- Purpose: a choke coil is wound on a glass tube that slips over an iron limb. A wedge locks the tube to the limb, and this part gives the wedge a matching seat on the tube's inner wall.
- The tube is 150 mm high and 38 mm wide inside. At the front, 10 mm is free between its wall and the paper-wrapped limb.
- Heights from the tube's lower end: the wedge is driven down from above until its tip is at 30 mm. It is 20 mm wide and 125 mm long, 1 mm thick at the tip, and thickens by 1 in 50.
- The seat is in the tube before the coil is lowered over the limb, and must not catch on it.
- In a fault the coil can try to tilt sideways, with 290 N at either end of the tube.
- The coil reaches about 125 °C. Winding to limb is tested at 3,000 V.
- Yearly need: 3,000, one for each coil.

A straight wedge in a parallel space would bear on one edge only. The bed takes up the taper, so that tube and limb are pressed over 120 of the wedge's 125 mm.

It sits between winding and iron, so it must insulate. Laminate rated for 130 °C would have 5 K in hand, so I choose epoxy glass of class H, 180 °C. It is sawn from strip, faced to 1 in 50 and bonded to the tube.

The thin end is at the top. There the wedge is 1 + 120/50 = 3.4 mm thick, which leaves 6.6 mm for the bed. Over its 125 mm it grows to 9.1 mm, so the coil still passes the limb with 0.9 mm to spare.

The bed starts level with the tube's top and ends at 25 mm, 5 mm below the wedge's tip. The wedge can therefore go 5 mm deeper and still be backed. At 20 mm wide it matches the wedge. Even if 290 N fell on it squarely, 20 x 120 mm of contact would see only 0.12 MPa.

CAD program (build123d, mm):

```python
"""Wedge bed. x runs down from the tube's top, so x = 0 is at a height of 150 mm; the face at z = 0 is bonded to the tube."""

from build123d import *

FOIL_W = 140
MARGIN = 5  # aramid edge strips, as thick as the foils and wound in beside them, make both ends solid
WINDING_H = FOIL_W + 2 * MARGIN
BAR_T = 5
WEDGE_ROOM = 2 * BAR_T
WEDGE_W, WEDGE_L, WEDGE_Z, WEDGE_TIP, WEDGE_SLOPE = 20, 125, 30, 1, 1 / 50
BED_TIP = WEDGE_ROOM - WEDGE_TIP - WEDGE_SLOPE * (WINDING_H - WEDGE_Z)
tip = BED_TIP

with BuildPart() as part:
    with BuildSketch(Plane.XZ):
        Polygon((0, 0), (WEDGE_L, 0), (WEDGE_L, tip + WEDGE_SLOPE * WEDGE_L), (0, tip), align=None)
    extrude(amount=WEDGE_W / 2, both=True)

result = part.part
```
